One support is needed a year for the fixed end of a small cable chain, which follows a drawer in a display machine.

Datum: the inner face of a post, 15 mm wide, at the post's centre line. x points away from the face, y along the drawer's outward travel, and z = 0 is the level from which the chain hangs.

- The chain's end link is 12 mm wide and 20 mm long, on the line x = 24, from y = 65 back to y = 45. Two M3 countersunk screws come up through it at y = 60 and y = 52.
- A corner bracket, 20 mm high, can join the support to the post from above. Its hole is at x = 12, y = 0.
- From y = 45 outward, a moving arm passes with its underside at z = 9.
- The chain and its leads pull with a few newtons.

The moving arm sets the shape. Only 9 mm is free above the chain's end, but the bracket that holds the support is 20 mm high. The bracket has to stay at the post, behind the arm's reach, while the chain hangs further out.

That gives an L in plan. A tab 15 mm wide runs from the post, and a strip 14 mm wide runs 65 mm outward from the post's centre line to the chain's end. I make it from 4 mm 6061 plate, which leaves 5 mm under the arm.

Three M3 threads are tapped in the plate itself: two for the end link and one for the bracket. With no nuts on top, nothing stands up into the arm's path.

One bracket screw alone could let the shelf swivel. The tab's square end butts against the full width of the post and stops that. The part is a flat laser blank with three tapped holes.

The model, in FreeCAD:

```python
"""Chain shelf. It butts against the post; the fixed end of the drawer's cable chain hangs under it.
The brief's datum lies at x = -62, y = -435 here, and the drawer's outward travel runs along -y; z = 0 is the underside, as in the brief."""

import math
import FreeCAD as App
import Part
from FreeCAD import Vector


def polar(radius, degrees, about=(0, 0)):
    return (about[0] + radius * math.cos(math.radians(degrees)), about[1] + radius * math.sin(math.radians(degrees)))


M3 = 3
BAR = 15
HALF = BAR / 2
GUSSET_HOLE = 12
CHAIN_SCREWS = [(5, 0), (13, 0)]
LANE = 62  # half the clear width between this post and the one opposite
LANE_POST_Y = -435
DRAWER_CHAIN_X = -38
DRAWER_CHAIN_ENDS = (-370, -500)
CHAIN_SHELF = 4


def holes(d, points):
    """Cutters for round holes through the shelf."""
    return [Part.makeCylinder(d / 2, CHAIN_SHELF + 2, Vector(x, y, -1)) for x, y in points]


def patch(x0, x1, y0, y1, radius=0):
    """A rectangular plate between its edges."""
    plate = Part.makeBox(abs(x1 - x0), abs(y1 - y0), CHAIN_SHELF, Vector(min(x0, x1), min(y0, y1), 0))
    if radius:
        corners = [e for e in plate.Edges if e.BoundBox.ZLength > CHAIN_SHELF / 2]
        plate = plate.makeFillet(radius, corners)
    return plate


def turned_by(points, degrees, about=(0, 0)):
    return [polar(math.hypot(x, y), degrees + math.degrees(math.atan2(y, x)), about) for x, y in points]


SHELF_SCREWS = turned_by(CHAIN_SCREWS, 90, (DRAWER_CHAIN_X, DRAWER_CHAIN_ENDS[1])) + [(GUSSET_HOLE - LANE, LANE_POST_Y)]

shelf = patch(-LANE, DRAWER_CHAIN_X, LANE_POST_Y - HALF, LANE_POST_Y + HALF)
shelf = shelf.fuse(patch(DRAWER_CHAIN_X - 7, DRAWER_CHAIN_X + 7, DRAWER_CHAIN_ENDS[1], LANE_POST_Y + HALF, 3))
shelf = shelf.removeSplitter()
shelf = shelf.cut(holes(M3, SHELF_SCREWS))

result = shelf
Part.show(result)
```
